Needed: the motor gear for the base axis of a welding robot.

Levels in mm below the motor's mounting face; the shaft points down:
- Shaft: 19 across, tip at 40. It has a 6 x 6 x 25 key from 10 to 35 that stands 2.5 proud.
- Mating wheel: module 2, 69 teeth, 20° pressure angle, from 36 to 46, its axis 100 from the shaft. It is cut 0.06 thin for backlash.
- Chamber: a well 74 across, open towards the wheel, with its floor at 49. The motor's pilot reaches down to 3.
- Torque: 2.4 N m rated, 6 N m peak, in both directions.
- Speed: up to 3,100 rpm, in grease.
- It must not slip down the shaft, and must come off for service.
- 400 a year.

The 100 mm centre distance at module 2 leaves 100 - 69 = 31 teeth. At the 6 N m peak the tooth force is 6 / 0.031 = 194 N. The flank pressure is 190 × 2.5 × 0.9 × √(194 / (10 × 62) × 1.45) ≈ 290 MPa, with 0.9 for the load that neighbouring teeth share. 42CrMo4 as sold, at about 30 HRC, bears some 750 MPa, so the gear is not hardened. Nothing then distorts after cutting: the bore is ground first and the teeth are hobbed last, true to it.

The teeth are 12 mm wide against the wheel's 10 mm, so the full face still meshes if the heights differ by up to 1 mm. They are cut 0.06 mm thin, which makes 0.12 mm of play with the wheel.

A 36 mm boss runs up the shaft and makes the whole gear 40 mm long, so 33 mm of it grips the shaft. The keyway is 2.8 mm deep and open at both ends. An M5 set screw through the boss presses on the key and holds the gear's height.

CAD program (build123d, mm):

```python
"""J1 pinion. z = 0 is its toothed end, 47 below the motor's mounting face, and z points up to the motor."""

import math
from typing import NamedTuple
from build123d import *

XY, YZ, XZ = Plane.XY, Plane.YZ, Plane.XZ  # on YZ a point is (y, z) and the level is x; on XZ it is (x, z) and the level is -y
CUT = Mode.SUBTRACT
PITCH = {2.5: 0.45, 3: 0.5, 4: 0.7, 5: 0.8, 6: 1, 8: 1.25, 10: 1.5, 12: 1.75}  # ISO 261
WIDE = ("seat", "bore", "recess")  # flat-bottomed: H7 with a lead-in, H7 behind a wider step, and plain
LEAD_IN = 0.5


class Round(NamedTuple):
    """A circle that an outline runs round. Its other points are corners, (u, v) or (u, v, radius)."""
    u: float
    v: float
    r: float


class Holes(NamedTuple):
    """Like holes in the face at that level, which looks along way. kind: drill, tap, ream, or one of WIDE."""
    plane: Plane
    level: float
    way: int
    points: list
    d: float
    depth: float
    kind: str = "drill"
    through: bool = False
    sink: tuple = ()  # (d, depth) of a counterbore, or (d,) of a 90 degree countersink
    cored: float = 0  # the diameter that is open before machining
    above: float = 0  # metal that stands in front of the face


class Pocket(NamedTuple):
    """A milled floor at that level, with the metal in front of it cleared inside the outline. An open one has no walls."""
    plane: Plane
    level: float
    way: int
    outline: list
    above: float
    open: bool = False


def polar(r, angle, centre=(0, 0)):
    return centre[0] + r * math.cos(math.radians(angle)), centre[1] + r * math.sin(math.radians(angle))


def box(u0, u1, v0, v1, r=0):
    return [(u0, v0, r), (u1, v0, r), (u1, v1, r), (u0, v1, r)]


def level_plane(plane, level, way=1, point=(0, 0)):
    return Plane(plane.offset(level).from_local_coords(tuple(point)), plane.x_dir, plane.z_dir * way)


def facing(plane, level, way=1, point=(0, 0), turn=0):
    """The place of a part whose z axis looks out of a face."""
    return Location(level_plane(plane, level, way, point)) * Rot(0, 0, turn)


class Servo(NamedTuple):
    side: float
    corner: float
    pilot: float
    pilot_height: float
    pcd: float
    screw: float
    flange: float
    body: float  # from the flange's face to the encoder
    length: float
    shaft: float
    shaft_length: float
    rotor: float
    encoder: float


SERVO_90 = Servo(90, 10, 80, 3, 100, 6, 12, 102, 126, 19, 40, 48, 56)  # J1 and J3
KEY = (6, 6, 25)  # DIN 6885 A, on the shafts of J1 to J3
KEYWAY = 2.8
J1_MODULE = 2
J1_PINION_TEETH = 31
J1_WHEEL_WIDTH = 10
J1_PINION = [(10, 0), (31.5, 0), (33, 0.5), (33, 11.5), (31.5, 12), (18, 12), (18, 39), (17, 40), (10, 40), (9.5, 39.5), (9.5, 0.5)]
J1_PINION_SCREW = 24
J1_BACKLASH = 0.06


def border(points, inset=0):
    """An outline, moved inward by inset: (start, middle, end) of the arc at each of its points; all alike at a sharp corner."""
    spots, count = [complex(*p[:2]) for p in points], len(points)
    hand = -1 if sum((a.conjugate() * b).imag for a, b in zip(spots, spots[1:] + spots[:1])) < -1e-6 else 1
    radii = [p.r if isinstance(p, Round) else 0 for p in points]
    sides = []  # the outward normal of each straight, and its distance from the origin
    for k in range(count):
        run = spots[(k + 1) % count] - spots[k]
        lean = (radii[k] - radii[(k + 1) % count]) / abs(run)
        normal = run / abs(run) * complex(lean, -hand * math.sqrt(1 - lean**2))
        sides.append((normal, (normal.conjugate() * spots[k]).real + radii[k] - inset))
    arcs = []
    for k, point in enumerate(points):
        (n0, c0), (n1, c1) = sides[k - 1], sides[k]
        turn = (n0.conjugate() * n1).imag
        if radii[k]:
            centre, r, middle = spots[k], radii[k] - inset, (n1 - n0) * -1j * hand
        else:
            r = point[2] if len(point) > 2 else 0
            r = r and (max(r - inset, 0.5) if turn * hand > 0 else -max(r + inset, 0.5))
            centre, middle = 1j * (n0 * (c1 - r) - n1 * (c0 - r)) / turn, n0 + n1
        arcs.append([(p.real, p.imag) for p in (centre + r * n0, centre + r * middle / abs(middle), centre + r * n1)])
    return arcs


def outline(points, inset=0):
    arcs, edges = border(points, inset), []
    for (start, middle, end), following in zip(arcs, arcs[1:] + arcs[:1]):
        if math.dist(start, end) > 1e-6:
            edges.append(Edge.make_three_point_arc(start, middle, end))
        if math.dist(end, following[0]) > 1e-6:
            edges.append(Edge.make_line(end, following[0]))
    return Face(Wire(edges))


def slab(plane, points, *levels, mode=Mode.ADD):
    """An outline carried from level to level; a level (where, inset) gives draft or a chamfer."""
    levels = [level if isinstance(level, tuple) else (level, 0) for level in levels]
    faces = [plane.offset(where) * outline(points, inset) for where, inset in levels]
    if len(levels) == 2 and levels[0][1] == levels[1][1]:
        extrude(faces[0], levels[1][0] - levels[0][0], dir=plane.z_dir, mode=mode)
    else:
        loft(faces, ruled=True, mode=mode)


def spun(profile, place=Location()):
    return Solid.revolve(XZ * outline(profile), 360, Axis.Z).moved(place)


def turned(profile, place=Location(), mode=Mode.ADD):
    """A revolve of (radius, z) points about the z axis of place."""
    add(spun(profile, place), mode=mode)


def drilled_depth(holes):
    """How deep the drill's full diameter goes."""
    return holes.depth + (0 if holes.through else {"tap": 3 * PITCH.get(holes.d, 0), "ream": 1}.get(holes.kind, 0))


def drill_size(holes):
    return round(holes.d - {"tap": PITCH.get(holes.d, 0), "ream": 0.2 + holes.d % 0.05}.get(holes.kind, 0), 2)


def hole_profile(holes):
    r, top, end = holes.d / 2, holes.above, -holes.depth - 0.01 * holes.through
    if len(holes.sink) == 2:
        mouth = [(holes.sink[0] / 2, top), (holes.sink[0] / 2, -holes.sink[1]), (r, -holes.sink[1])]
    elif holes.sink or holes.kind == "seat":
        wide = holes.sink[0] / 2 if holes.sink else r + (LEAD_IN if holes.d > 30 else 0.3)
        mouth = [*[(wide, top)] * bool(top), (wide, 0), (r, r - wide)]
    else:
        mouth = [(r, top)]
    if holes.through or holes.kind in WIDE:
        return [(0, top), *mouth, (r, end), (0, end)]
    core, deep = drill_size(holes) / 2, -drilled_depth(holes)
    return [(0, top), *mouth, (r, end), *[(core, end), (core, deep)] * (deep < end), (0, deep - core * math.tan(math.radians(20)))]


def places(holes, lift=0):
    return [facing(holes.plane, holes.level + holes.way * lift, holes.way, p) for p in holes.points]


def taken(cut):
    """The solids that a set of holes or a pocket takes away."""
    if isinstance(cut, Pocket):
        return [Solid.extrude(cut.plane.offset(cut.level) * outline(cut.outline, -3 * cut.open), cut.plane.z_dir * cut.way * (cut.above + 0.01))]
    return [spun(hole_profile(cut), place) for place in places(cut)]


def machine(*cuts):
    """Takes holes and pockets out of the piece."""
    if cuts:
        add([solid for cut in cuts for solid in taken(cut)], mode=CUT)


def gear_outline(module, teeth, backlash):
    """Involute teeth of 20 degrees with rounded roots; the first stands on +x."""
    pitch = module * teeth / 2
    base, tip, root = pitch * math.cos(math.radians(20)), pitch + module, pitch - 1.25 * module

    def half(r):
        roll = lambda at: math.sqrt(max(at**2 / base**2 - 1, 0)) - math.acos(min(base / at, 1))
        return math.degrees((math.pi * module / 4 - backlash / 2) / pitch + roll(pitch) - roll(r))

    start = root + 0.38 * module
    foot = min(half(start) + math.degrees(0.33 * module / root), 170 / teeth)
    flank = [(root, foot), (root + 0.11 * module, half(start) + 0.32 * (foot - half(start))), (start, half(start)), *((r, half(r)) for r in (pitch - 0.4 * module, pitch, pitch + 0.5 * module, tip))]
    edges = []
    for k in range(teeth):
        path = [*(polar(r, 360 * k / teeth - a) for r, a in flank), polar(tip, 360 * k / teeth), *(polar(r, 360 * k / teeth + a) for r, a in flank[::-1]), polar(root, 360 * (k + 0.5) / teeth), polar(root, 360 * (k + 1) / teeth - foot)]
        edges += [Edge.make_spline([Vector(p) for p in path[:7]]), Edge.make_three_point_arc(*path[6:9]), Edge.make_spline([Vector(p) for p in path[8:15]]), Edge.make_three_point_arc(*path[14:])]
    return Face(Wire(edges))


def cut_teeth(module, teeth, start, end, backlash):
    gaps = Face(Wire.make_circle(module * (teeth / 2 + 3)), [gear_outline(module, teeth, backlash).outer_wire()])
    extrude(XY.offset(start - 0.1) * gaps, end - start + 0.2, dir=(0, 0, 1), mode=CUT)


def keyway(bore, width, depth, start, end):
    slab(XY, box(0, bore / 2 + depth, -width / 2, width / 2), start, end, mode=CUT)


J1_PINION_HOLE = Holes(YZ, 18, 1, [(0, J1_PINION_SCREW)], 5, 7, "tap", True)

with BuildPart() as pinion:
    turned(J1_PINION)
    cut_teeth(J1_MODULE, J1_PINION_TEETH, 0, J1_WHEEL_WIDTH + 2, J1_BACKLASH)
    keyway(SERVO_90.shaft, KEY[0], KEYWAY, 0, 40)
    machine(J1_PINION_HOLE)

result = pinion.part
```
